The transparent cover of a bench instrument has a metal frame. This part is the upright at each front corner; it joins two panes and rests on the deck when the cover is shut.

Measure across from the corner's two outer faces, and up from the deck. At 280 mm up it meets a corner piece, 25 x 25 mm with its outer edge rounded to 4 mm, and should continue its outline. Both panes are plastic, 6 mm thick, with their outer faces 3 mm in. Each has an upright groove in that face, 3 mm wide and 1.7 mm deep, within 21 to 24.5 mm of the corner. They are bonded with elastic glue, which needs 1.5 mm of thickness.

A gas strut pushes the side pane forward with 130 N for years, and the glue alone must not carry that. 600 a year.

Every feature runs the full height, so an extruded section suits: an angle in 6063-T6 with 25 mm legs, 3 mm thick, cut to 280 mm. The 4 mm outer radius continues the corner piece. 600 posts are 168 m a year; milling the same grooves into a plain angle would take several passes on each.

The lasting push is the real problem, because elastic glue creeps. Each leg has a tongue, 2 mm wide and 1.5 mm high, at 22 to 24 mm from the corner. It enters the pane's groove and takes the strut's thrust by contact: 130 N along 280 mm is only 0.5 N/mm.

Between tongue and corner the leg is thinned to 1.5 mm over a width of 10.5 mm. That makes the bed for 1.5 mm of glue, while the full 3 mm thickness beside it sets the pane's distance. Both legs are alike, so one section serves the left and right corners.

CAD program (build123d, mm):

```python
"""Lid post."""

from build123d import *

UP = (0, 0, 1)
FRONT = (1, 0, 0)
RIGHT = (0, 1, 0)
DECK_Z = 90
LID_TOP = 395
FRAME = 25
FRAME_R = 4
FRAME_WALL = 3
PANE = 6
BEAD = 1.5
ROOT_LAND = 2.5
TONGUE = (22, 24)
TONGUE_H = 1.5
POST_L = LID_TOP - FRAME - DECK_Z


def outline(*corners):
    """A sketch from corners (u, v), or (u, v, radius) where they are round."""
    with BuildSketch() as sketch:
        Polygon(*[corner[:2] for corner in corners], align=None)
        for u, v, radius in [corner for corner in corners if len(corner) == 3]:
            fillet(sketch.vertices().sort_by_distance((u, v, 0))[0], radius)
    return sketch.sketch


def prism(axis, span, sketch, mode=Mode.ADD):
    """A sketch extruded between two values along an axis; it is drawn in (y, z), (x, z) or (x, y)."""
    plane, way = {"X": (Plane.YZ.offset(min(span)), FRONT), "Y": (Plane.XZ.offset(-min(span)), RIGHT), "Z": (Plane.XY.offset(min(span)), UP)}[axis]
    extrude(plane * sketch, amount=abs(span[1] - span[0]), dir=way, mode=mode)


def glazing_face(root):
    """The inside of a flange, from its free edge to its root: (depth from the outer face, distance from the frame's outer edge)."""
    floor, tip = FRAME_WALL - BEAD, FRAME_WALL + TONGUE_H
    return [(FRAME_WALL, FRAME), (FRAME_WALL, TONGUE[1]), (tip, TONGUE[1]), (tip, TONGUE[0]), (floor, TONGUE[0]), (floor, root + ROOT_LAND), (FRAME_WALL, root + ROOT_LAND)]


def lid_post_section():
    face = glazing_face(FRAME_WALL + PANE)
    return outline((0, 0, FRAME_R), (0, FRAME), *[(-depth, along) for depth, along in face], (-FRAME_WALL, FRAME_WALL, FRAME_R - FRAME_WALL),
                   *[(-along, depth) for depth, along in face[::-1]], (-FRAME, 0))


with BuildPart() as post:
    prism("Z", (0, POST_L), lid_post_section())

result = post.part
```
